This panel closes the right side of a bench box that carries a powered prosthetic arm, and it holds the emergency stop. Datum: centre of its outer face, x to the back, y up.

It covers the end edges of the front and back walls, whose outer faces lie at x = ±190. It fills the height between floor and lid, y = ±243. Behind it stand 38 mm pine corner posts, centred at x = ±160 and set back 11 mm from the edges of floor and lid. They have 2.5 mm pilot holes for 4 mm wood screws at y = ±163.

The stop button sits at x = −90, y = 178. It has a 22 mm thread and a flange 29 mm wide and 6 mm high, and clamps panels up to 6 mm thick. Expect a slap of 150 N on it. Dry indoor use; two panels a year.

The neighbours set the outline at 380 x 486 mm and leave 11 mm for thickness. Plywood of that thickness fills the gap flush and costs little. It is routed flat from the sheet, with no tool to pay for.

The one conflict is the button, which can't clamp 11 mm. A 34 mm recess, 6 mm deep from outside, leaves 5 mm of wood round a 22.3 mm hole. The 6 mm flange then lies flush, with 2.5 mm of room round it. A 150 N slap shears the wood at the flange's edge over π × 29 × 5 = 455 mm², only 0.33 MPa.

Four 4.2 mm holes meet the posts' pilots. They are countersunk to 8.2 mm, so no screw head stands out. Recess and countersinks are all on the outer face, so the panel never has to be turned over.

The part in FreeCAD (millimetres):

```python
"""Right wall, lying flat with its outer face up. The origin is the centre of the inner face; the datum on the outer face is at z = 11."""

import FreeCAD as App
import Part
from FreeCAD import Vector

STUD_H = 38
BOARD = 11
BOX_H = 508
BOX_D = 380
WALL_H = BOX_H - 2 * BOARD
FLOOR_TOP = STUD_H + BOARD
POST = 38  # corner posts
POST_Y = BOX_D / 2 - BOARD - POST / 2
SIDE_SCREW_Z = (80, WALL_H - 80)
WOOD_CLEAR = 4.2
WOOD_SINK = 8.2
STOP_AT, STOP_HOLE = (-90, 470), 22.3  # y and z in the right wall, outside the arm's sweep: a 22 mm push button (IEC 60947-5-1)
RECESS_D, PANEL_T = 34, 5  # the board is thinned to what these five can clamp
Z = Vector(0, 0, 1)


def bore(shape, at, along, d, depth, lead=0.0):
    """A round hole, with a lead-in or countersink of that width."""
    shape = shape.cut(Part.makeCylinder(d / 2, depth, at, along))
    if lead:
        shape = shape.cut(Part.makeCone(d / 2 + lead, d / 2, lead, at, along))
    return shape


def both(half):
    return -half, half


SIDE_SCREWS = [(y, z - WALL_H / 2) for y in both(POST_Y) for z in SIDE_SCREW_Z]
WALL_MID = FLOOR_TOP + WALL_H / 2

part = Part.makeBox(BOX_D, WALL_H, BOARD, Vector(-BOX_D / 2, -WALL_H / 2, 0))
for x, y in SIDE_SCREWS:
    part = bore(part, Vector(x, y, BOARD), -Z, WOOD_CLEAR, BOARD, (WOOD_SINK - WOOD_CLEAR) / 2)
x, y = STOP_AT[0], STOP_AT[1] - WALL_MID
part = bore(part, Vector(x, y, BOARD), -Z, STOP_HOLE, BOARD)
part = bore(part, Vector(x, y, PANEL_T), Z, RECESS_D, BOARD)

result = part
Part.show(result)
```
